A small robot's wheel hangs directly on a gearmotor's shaft. This part joins the two. All positions are measured outward along the shaft from the gearmotor's face.

- Shaft: 4 mm, ending at 12.5 mm, with a flat (3.5 mm across) from 4 mm on. A clip on it gives a stop at 3.2 mm.
- Two screw heads reach out to 4.4 mm and come within 5.7 mm of the shaft's axis.
- Wheel: a hexagon socket, 12.1 mm across flats, from 25.2 to 31.2 mm. Its floor seats on this part at 31.2 mm and is clamped by a central M4 screw that reaches 6 mm in.
- Tools for the shaft fixing can only come in sideways, between a wall at 2 mm and the tyre at 10 mm.
- Load: 0.47 N m at stall, and 21 N across the shaft at 26 mm.
- The wheel must run true, and both joints must come apart for repair.
- 12,000 are needed a year.

From stop to wheel seat is 31.2 - 3.2 = 28 mm, which is the length. I turn it from 12 mm hexagon bar in brass C360, which cuts freely, and the drive flats come with the bar. Bore and seat are both cut with the hexagon in the collet, so both run true to it.

The inner end is turned to 11.5 mm. Even that leaves no clearance to the screw heads (5.75 against 5.7 mm), so the first 2 mm are necked to 9 mm and clear them by 1.2 mm.

The bore is reamed to 4 mm and 11 mm deep, for the 9.3 mm of shaft inside. An M4 set screw presses on the flat. It sits 5 mm from the inner end, 8.2 mm from the gearmotor's face, so its key fits through the gap beside the tyre. Only one wall is tapped, and the other backs the shaft.

The outer end is flat, with an M4 thread 9 mm deep, so the wheel screw clamps before it bottoms.

CAD program (CadQuery, mm):

```python
"""Coupler. Its flat outer end seats the hub of any wheel with the 12 mm hexagon socket.

z = 0 is its inner end, 3.2 mm out from the gearmotor's face, and +z points outward.
"""

import math
import cadquery as cq

SHAFT_D = 4
COUPLER_L, HEX_AF = 28, 12
HEX_CORNER = HEX_AF / math.sqrt(3)
NECK_D, NECK_L = 9, 2  # clears the motor screws' heads
BODY_D, BODY_L = 11.5, 10
HEX_BEVEL = HEX_CORNER - BODY_D / 2
BORE_D, BORE_L, BORE_DRILL = SHAFT_D, 11, 3.9  # reamed
SET_SCREW_Z = 5
THREAD_D = 4
TAP_DRILL = 3.3
THREAD_L = 9
LEAD_IN = 0.4

coupler = (
    cq.Workplane("XZ")
    .polyline([(0, 0), (NECK_D / 2 - LEAD_IN, 0), (NECK_D / 2, LEAD_IN), (NECK_D / 2, NECK_L),
               (BODY_D / 2 - LEAD_IN, NECK_L), (BODY_D / 2, NECK_L + LEAD_IN),
               (BODY_D / 2, BODY_L), (HEX_CORNER, BODY_L + HEX_BEVEL),
               (HEX_CORNER, COUPLER_L - HEX_BEVEL), (BODY_D / 2, COUPLER_L), (0, COUPLER_L)])
    .close()
    .revolve(360, (0, 0, 0), (0, 1, 0))
)
hexagon = cq.Workplane("XY").polygon(6, 2 * HEX_CORNER).extrude(COUPLER_L)
coupler = coupler.intersect(hexagon)

# shaft bore, tap drill right through, and the wheel screw's thread
bore = (
    cq.Workplane("XZ")
    .polyline([(0, 0), (BORE_D / 2 + LEAD_IN, 0), (BORE_D / 2, LEAD_IN), (BORE_D / 2, BORE_L), (BORE_DRILL / 2, BORE_L),
               (BORE_DRILL / 2, BORE_L + 1), (TAP_DRILL / 2, BORE_L + 1.2),
               (TAP_DRILL / 2, COUPLER_L - THREAD_L), (THREAD_D / 2, COUPLER_L - THREAD_L), (THREAD_D / 2, COUPLER_L - LEAD_IN / 2),
               ((THREAD_D + LEAD_IN) / 2, COUPLER_L), (0, COUPLER_L)])
    .close()
    .revolve(360, (0, 0, 0), (0, 1, 0))
)
coupler = coupler.cut(bore)

# one wall is tapped: the set screw presses the shaft against the other
set_screw = cq.Workplane("XZ").center(0, SET_SCREW_Z).circle(THREAD_D / 2).extrude(-HEX_AF)
coupler = coupler.cut(set_screw)

result = coupler
```
